The hollow foot of a bench robot is closed from below by this part, which also carries the controller. The origin is the foot's centre, with the front toward negative y. The foot's recess is 2.4 mm deep: an 81 mm circle, a 62 mm wide bay reaching y = -50.5, and 12 mm wide arms out to M2.5 threads at radius 42 mm, at 0, 60, 120 and 180°. Above it stand four M2.5 posts at x = ±23 and y = ±19, which carry a circuit board 50 mm up. A brake resistor, which can give off 25 W, is held by two M2.5 screws at (-9.15, 9.9) and (9.15, -9.9). Nothing may touch the bench. It is lifted in with all this fitted. Quantity: 1,000 a year.

A flat plate does this job, and aluminium also spreads the resistor's heat. I use 2 mm 5052 sheet, laser cut and anodised. Its outline follows the recess with 0.5 mm of play, so it drops in without fitting.

All ten screws enter from below, and their heads must not reach the bench. An M2.5 countersunk head is about 1.6 mm deep, so 2 mm of sheet just takes it flush. Seated in the 2.4 mm recess, the plate stays 0.4 mm clear of the bench.

Four arms, 11 mm wide, carry the holes for the foot's threads. The other six holes take the posts and the resistor, so the controller can be built up on the plate at the workbench and lifted in as one unit.

The model, in CadQuery:

```python
"""Bottom cover. Its underside is at z = 0, which lies 0.4 mm above the foot's underside."""

import math
import cadquery as cq

CLEAR = {2: 2.4, 2.5: 2.9, 3: 3.4, 4: 4.5, 5: 5.5}  # clearance holes
SUNK = 2.24  # a countersunk head, in thread diameters
SCREW = 2.5  # thread of all ten screws


def polar(radius, angle):
    return radius * math.cos(math.radians(angle)), radius * math.sin(math.radians(angle))


BOSS_Y = -50.5
COVER_D = 81
COVER_W = 62
COVER = 2
EAR, EAR_R, EAR_ANGLES = 12, 42, (0, 60, 120, 180)
COVER_SCREWS = [polar(EAR_R, a) for a in EAR_ANGLES]
RESISTOR_SCREWS = [(-9.15, 9.9), (9.15, -9.9)]
PILLARS = [(x, y) for x in (-23, 23) for y in (-19, 19)]
CUT_PLAY = 0.5


def cover_plate(thickness, play=0.0, front=BOSS_Y):
    plate = cq.Workplane("XY").circle(COVER_D / 2 - play).extrude(thickness)
    plate = plate.union(
        cq.Workplane("XY")
        .center(0, front / 2)
        .rect(COVER_W - 2 * play, -front)
        .extrude(thickness)
    )
    width = EAR - 2 * play
    for angle in EAR_ANGLES:
        ear = (
            cq.Workplane("XY")
            .center(*polar(EAR_R / 2, angle))
            .slot2D(EAR_R + width, width, angle)
            .extrude(thickness)
        )
        plate = plate.union(ear)
    return plate


# The screws enter from below, their heads flush at z = 0.
# The YX plane faces down and takes its points as (y, x).
result = (
    cover_plate(COVER, CUT_PLAY, BOSS_Y + CUT_PLAY)
    .copyWorkplane(cq.Workplane("YX"))
    .pushPoints([(y, x) for x, y in COVER_SCREWS + PILLARS + RESISTOR_SCREWS])
    .cskHole(CLEAR[SCREW], SUNK * SCREW, 90, COVER)
)
```
